Design the underside, nose and tail of a 100 kg tracked robot's hull, 30 a year. Lengths are from the drive axle, heights from the ground. It joins two side plates 420 mm apart and a deck frame whose top is 302 high, from 844 ahead to 117 behind. It carries 21 kg of batteries centred 370 ahead, in rain and over kerbs, and must stay 75 mm clear of the ground and above the tracks' front runs, which rise at 42.5 degrees from 629 ahead. Around each drive axle, 100 high, a chain and its housing fill a 41 mm radius from 139 mm off the middle out to the side plate; a separate sump will close that spot from below. Two blocks, 29 wide and lying against the side plates, slide lengthwise through the nose from 268 high upward. Seen from the front, a camera with a 16 mm thread sits in the nose 146 right of the middle, 277 high.

Nose, floor and tail follow one line, so I make them from one strip of 3 mm 5052, laser cut and bent five times. That leaves no seam across the floor between nose and tail; the strip is welded along the side plates, at the deck frame and round the sumps. This alloy bends at a 3 mm inside radius and welds well.

The floor lies 80 mm up. From 485 mm ahead it rises gently to 110, then steeply to a chin 252 high, about 50 mm above the track's line. The tail's lower corner is cut back 25 mm.

A 41 mm radius about an axle 100 high crosses the floor's top face 37 mm either side of the axle. The openings are 92 mm long, which leaves about 9 mm at each end, and they run out to the strip's edge because the housing reaches the side plate. The nose slots are 29.3 wide, open at the top, and start 0.3 below the blocks. The camera's hole is 16.2.

CAD program (CadQuery, mm):

```python
"""Hull belly. The nose is at -y, the drive axle at y = 455 and the ground at z = 0."""

import cadquery as cq

HULL_HALF = 215
SIDE_T = 5
BELLY_T = 3
INNER_HALF = HULL_HALF - SIDE_T
NOSE_Y, TAIL_Y, DECK_Z, CHIN_Z = -392, 575, 302, 252
KNEE = (-197, 110)  # where the sloping nose ends
FLOOR_Y, FLOOR_Z = -30, 80  # where the floor levels out
TAIL_CUT = 25  # the tail is cut away to clear stairs
SUMP_X = 135
SUMP_MOUTH = 46
NOSE_CAMERA = (146, 277)
GLAND_HOLE = 16.2
CARCASS = 8
CLEAT_H = 10
WHEEL_R = 82
AXLE_Z = WHEEL_R + CARCASS + CLEAT_H
DRIVE = (455, AXLE_Z)
BLOCK_W = 29
BLOCK_Z = 268
SLIDE_GAP = 0.3
BEND_R = 3


def outline(top):
    """The outside of the belly from the side, closed at the height top."""
    return (
        cq.Workplane("YZ")
        .polyline([
            (NOSE_Y, top),
            (NOSE_Y, CHIN_Z),
            KNEE,
            (FLOOR_Y, FLOOR_Z),
            (TAIL_Y - TAIL_CUT, FLOOR_Z),
            (TAIL_Y, FLOOR_Z + TAIL_CUT),
            (TAIL_Y, top),
        ])
        .close()
    )


# the bent sheet
bends = "|X and (not >Z)"
cavity = outline(DECK_Z + 10).offset2D(-BELLY_T).extrude(INNER_HALF, both=True).edges(bends).fillet(BEND_R)
belly = outline(DECK_Z).extrude(INNER_HALF, both=True).edges(bends).fillet(BEND_R + BELLY_T).cut(cavity)

# the idler blocks slide through the nose
slot_w = BLOCK_W + SLIDE_GAP
slot_x = INNER_HALF - slot_w / 2
slot_bottom = BLOCK_Z - SLIDE_GAP
nose = cq.Workplane("XZ", origin=(0, NOSE_Y, 0))
slots = (
    nose.pushPoints([(x, (slot_bottom + DECK_Z) / 2) for x in (-slot_x, slot_x)])
    .rect(slot_w, DECK_Z - slot_bottom)
    .extrude(-BELLY_T)
)
camera = nose.center(*NOSE_CAMERA).circle(GLAND_HOLE / 2).extrude(-BELLY_T)

# the sump mouths
sump_x = (HULL_HALF + SUMP_X) / 2
sumps = (
    cq.Workplane("XY", origin=(0, DRIVE[0], FLOOR_Z))
    .pushPoints([(-sump_x, 0), (sump_x, 0)])
    .rect(HULL_HALF - SUMP_X, 2 * SUMP_MOUTH)
    .extrude(BELLY_T)
    .edges("|Z")
    .fillet(3)
)

result = belly.cut(slots).cut(camera).cut(sumps)
```
